At each end of a busway elbow, a bracket ties the housing's cover to the earth plates and gives the joint cover something to screw to. Take as datum the middle of the cover's face at the end plane. Two M6 bolts hold the bracket to the cover, 17 mm back and 49 mm off centre, and have to be reached from above. Two more hold the earth plates against the end plane, 21.5 mm off centre and 10.5 mm up. The joint cover lies 21 mm up and takes two M6 screws 17 mm back and 28 mm off centre. The cover's lips stand 117 mm apart at their beaded edges. On assembly the bracket slides 1 mm either way along the leg, but no more than 0.2 mm across it. It carries earth-fault current, works indoors, and 8,000 are made a year.

Three faces at right angles make a C, which I form in a progressive die that also serves the straight lengths. I use 2.5 mm DC01 steel, zinc plated, bent on a 1.5 mm inside radius.

The foot is 115 mm wide and 32 mm long, a wide seat for the earth current. The tab above is only 75 mm wide, so the foot's bolts at 49 mm, with 14 mm washers, stand clear of it and a driver reaches them from above. Reliefs 2.5 mm wide beside the tab let it bend without tearing the back, which keeps its full height out to the edges.

The foot's slots are 6.4 x 8 mm, long along the leg: 1 mm of slide each way and 0.2 mm across. M6 would have only two and a half turns in this sheet, so the back and the tab have 8.75 mm holes for clinch nuts.

The part in OpenSCAD (millimetres):

```openscad
// End bracket. A C: the foot is bolted to the cover, the back carries the ears, the tab takes the joint cover.

$fn = 96;
eps = 0.01;

WIDTH = 125;
HEIGHT = 103;
WALL = 3;  // cover web and rail flanges
BAR_W = 50;
SLEEVE_T = 0.5;  // four layers of film
PACK_H = BAR_W + 2 * SLEEVE_T;
EDGE_GAP = 2;
RAIL_H = PACK_H + 2 * EDGE_GAP;
COVER_H = (HEIGHT - RAIL_H) / 2;
BEAD_W = 4;
CORNER_R = 6;
BRACKET_T = 2.5;
BRACKET_BEND_R = 1.5;
BRACKET_W = WIDTH - 2 * BEAD_W - 2;
BRACKET_H = COVER_H - WALL;
FOOT_L = 32;
TAB_L = 28;
TAB_W = 75;
RELIEF_W = BRACKET_T;  // bend reliefs beside the tab
RELIEF_H = BRACKET_BEND_R + 1.5 * BRACKET_T;
BOLT_X = -17;
BOLT_Y = 49;
BOLT_SLOT_W = 6.4;  // close across the leg, to centre the ears
BOLT_SLOT_L = 8;  // long where the housing's sizes add up
CLINCH_HOLE = 8.75;  // tapped, this sheet would give M6 only two and a half turns, so clinch nuts are added
TAB_HOLE_X = -17;  // ISO metric M6, for the joint cover
TAB_HOLE_Y = 28;
EAR_BOLT_Y = 21.5;

outer_r = BRACKET_BEND_R + BRACKET_T;

module rounded_square(size, r) {
    offset(r = r) offset(delta = -r) square(size, center = true);
}

module section() {
    intersection() {
        translate([-FOOT_L, 0]) square([FOOT_L, BRACKET_H]);
        difference() {
            translate([-FOOT_L, BRACKET_H / 2])
                rounded_square([2 * FOOT_L, BRACKET_H], outer_r);
            translate([-FOOT_L - BRACKET_T, BRACKET_H / 2])
                rounded_square([2 * FOOT_L, BRACKET_H - 2 * BRACKET_T], BRACKET_BEND_R);
        }
    }
}

// the tab's outline
module tab_cutter() {
    translate([0, 0, BRACKET_H - RELIEF_H])
        linear_extrude(RELIEF_H + eps)
            difference() {
                square([2 * FOOT_L + 2 * eps, BRACKET_W + 2 * eps], center = true);
                rounded_square([2 * TAB_L, TAB_W], CORNER_R);
            }
}

// shoulders beside the tab, beyond its bend reliefs
module shoulders() {
    shoulder_w = (BRACKET_W - TAB_W) / 2 - RELIEF_W;
    for (side = [0, 1])
        mirror([0, side, 0])
            translate([-BRACKET_T, TAB_W / 2 + RELIEF_W, BRACKET_H - RELIEF_H - 1])
                cube([BRACKET_T, shoulder_w, RELIEF_H + 1]);
}

module bolt_slot() {
    hull()
        for (side = [-1, 1])
            translate([side * (BOLT_SLOT_L - BOLT_SLOT_W) / 2, 0, -eps])
                cylinder(d = BOLT_SLOT_W, h = BRACKET_T + 2 * eps);
}

module clinch_hole() {
    translate([0, 0, -BRACKET_T - eps])
        cylinder(d = CLINCH_HOLE, h = BRACKET_T + 2 * eps);
}

module bracket() {
    difference() {
        union() {
            difference() {
                rotate([90, 0, 0])
                    linear_extrude(BRACKET_W, center = true) section();
                tab_cutter();
            }
            shoulders();
        }
        for (side = [-1, 1]) {
            translate([BOLT_X, side * BOLT_Y, 0]) bolt_slot();
            translate([TAB_HOLE_X, side * TAB_HOLE_Y, BRACKET_H]) clinch_hole();
            translate([0, side * EAR_BOLT_Y, BRACKET_H / 2])
                rotate([90, 0, 90]) clinch_hole();
        }
    }
}

bracket();
```
